A belt on the side of a robot's upper arm drives the elbow. It needs a lid, which also closes the pocket through which the motor is changed. Datum: the elbow axis on the arm's flat seat; x runs along the belt to the motor, in mm.

- Motor shaft at x 200; it leans 5.5° to the seat's normal, and its end, 14 across, stands up to 11.8 above the seat. The belt runs within 24 of the centre line and ends at x 222, ±1.5 for tensioning.
- Motor pocket: 96 × 62 round (201, 0), turned −8°.
- From about x 45 on, the seat is sunk in the arm's side: the recess follows R 63 round the elbow axis, narrows on R 19 to 74 at x 60 and keeps that width along the belt; round the pocket it is 116 × 78.
- M3 threads in the arm: (−59, 0), (0, ±59), (78, ±33), (150, −33), (154.5, 39.4), (256.5, 25), (247.5, −39.4).
- The arm is bumped now and then, and sprayed with coolant: IP67.
- Yearly need 400; money for tooling is short.

It is a shallow dish with a rim, and at this volume a sand pattern in A356 is the cheapest way to get a stiff one. The outside has 2° of draft, and only the seat, the pockets for the screw heads and the holes are machined. The walls of the room inside are up to 15 mm deep, and square to the seat they would tear the sand. So they have 2° too: from the roof over the motor down to the seat, the room opens by 0.5 mm a side.

The room inside is at least 51 mm wide along the belt, which clears it by at least 1.5 mm. The roof isn't parallel to the seat: it rises from 11 mm at the elbow to 17 at the motor, because the shaft stands highest there. With a 3.5 mm roof, about 2 mm stays free over the shaft's end. Along the belt the side walls are 4 mm, as the draft inside takes 0.5 mm off them at the seat.

At the motor the 5.5 mm flange widens to 114 × 76 mm and so overlaps the pocket by 9 and 7 mm.

A casting this thin would bend between screws on a hard gasket. So I mill the seat back 1 mm for soft sponge and leave a metal rest round each of the nine screws. These limit the squeeze, and the screws pull up solid.

The model, in CadQuery:

```python
"""Belt cover."""

import math
import cadquery as cq

CLEAR = {3: 3.4, 4: 4.5, 5: 5.5, 6: 6.6, 8: 9, 10: 11}
SPONGE = 1
REST_RIM = 1
FAR_OFF = 700  # beyond every piece

J3_BELT_CENTRES = 200
BASE_DRAFT = 2
NOTCH_W = {3: 7, 4: 9, 8: 20}  # of the pockets for screw heads
NOTCH_L = 24
J3_BELT_TURN = 8
BELT_COVER_R = (62, 36)
BELT_COVER_L = 202
BELT_RIM = 10.5
BELT_TOP = cq.Plane(origin=(0, 0, 11), xDir=(1, 0, 0.032), normal=(-0.032, 0, 1))
BELT_FLANGE, BELT_WALL = 5.5, 4.5  # of the cover, over its seat; the draft of its room takes 0.5 off the wall
HATCH, HATCH_SCREWS = (114, 76, 9), (51.5, 32.5)  # its flange widens over the motor's pocket
HATCH_AT = cq.Location((J3_BELT_CENTRES + 1, 0, 0), (0, 0, 1), -J3_BELT_TURN)
BELT_NOTCHES = [(-59, 0, 180), (0, 59, 90), (0, -59, 270), (78, 33, 90), (78, -33, 270), (150, -33, 270)]
for u, v, turn in ((-1, 1, 135), (1, 1, 45), (1, -1, 315)):
    spot = HATCH_AT * cq.Location((u * HATCH_SCREWS[0], v * HATCH_SCREWS[1], 0))
    BELT_NOTCHES.append((*spot.toTuple()[0][:2], turn - J3_BELT_TURN))
BOLT_M, BOLT_GRIP = 3, 4.5
PANEL_WALL = 3.5


def above(plane, height=0):
    return cq.Workplane(plane).workplane(offset=height).rect(2 * FAR_OFF, 2 * FAR_OFF).extrude(FAR_OFF)


def notches(width, low, high):
    """Slots from the screws out past the edge of the cover, between two heights."""
    slots = cq.Workplane("XY")
    for u, v, turn in BELT_NOTCHES:
        a = math.radians(turn)
        middle = (u + NOTCH_L / 2 * math.cos(a), v + NOTCH_L / 2 * math.sin(a), low)
        slots = slots.union(
            cq.Workplane("XY", origin=middle).slot2D(NOTCH_L + width, width, turn).extrude(high - low)
        )
    return slots


def belt_outline(z=0, inset=0, flanks=0):
    """The outline of the belt cover, from J3 at the origin to the motor's end; flanks narrows its straight part further."""
    big, small, length = BELT_COVER_R[0] - inset, BELT_COVER_R[1] - inset - flanks, BELT_COVER_L
    r = 20 + inset + flanks  # of the fillets between the round end and the flanks
    x, y = math.sqrt((big + r) ** 2 - (small + r) ** 2), small + r
    k = big / (big + r)
    return (
        cq.Workplane("XY", origin=(0, 0, z))
        .moveTo(x, small)
        .lineTo(length, small)
        .threePointArc((length + small, 0), (length, -small))
        .lineTo(x, -small)
        .tangentArcPoint((k * x, -k * y), relative=False)
        .threePointArc((-big, 0), (k * x, k * y))
        .tangentArcPoint((x, small), relative=False)
        .close()
    )


def belt_cover_body():
    body = belt_outline(flanks=BELT_RIM - BELT_WALL).extrude(22, taper=BASE_DRAFT).cut(above(BELT_TOP))
    body = body.faces(">Z").edges().fillet(4)
    flange = (
        cq.Workplane("XY")
        .center(BELT_COVER_L / 2, 0)
        .slot2D(BELT_COVER_L + 2 * BELT_COVER_R[1], 2 * BELT_COVER_R[1])
        .extrude(BELT_FLANGE, taper=BASE_DRAFT)
    )
    hatch = (
        cq.Workplane(cq.Plane(HATCH_AT))
        .placeSketch(cq.Sketch().rect(HATCH[0], HATCH[1]).vertices().fillet(HATCH[2]))
        .extrude(BELT_FLANGE, taper=BASE_DRAFT)
    )
    return body.union(flange).union(hatch)


def belt_cover_room():
    """It has its nominal size 15 over the seat, where its roof is highest, and opens toward the seat for draft."""
    return (
        belt_outline(-15, BELT_RIM - 30 * math.tan(math.radians(BASE_DRAFT)))
        .extrude(37, taper=BASE_DRAFT)
        .cut(above(BELT_TOP, -PANEL_WALL))
    )


def gasket_room():
    """What is milled off a cover's seat between its rests."""
    rests = notches(CLEAR[BOLT_M] + 2 * REST_RIM, 0, SPONGE)
    return cq.Workplane("XY").rect(2 * FAR_OFF, 2 * FAR_OFF).extrude(SPONGE).cut(rests)


def make_belt_cover():  # z = 0 is its seat on the arm
    holes = (
        cq.Workplane("XY", origin=(0, 0, -0.1))
        .pushPoints([(u, v) for u, v, _ in BELT_NOTCHES])
        .circle(CLEAR[BOLT_M] / 2)
        .extrude(BOLT_GRIP + 0.1)
    )
    return (
        belt_cover_body()
        .cut(belt_cover_room())
        .cut(gasket_room())
        .cut(notches(NOTCH_W[BOLT_M], BOLT_GRIP, 70))
        .cut(holes)
    )


result = make_belt_cover()
```
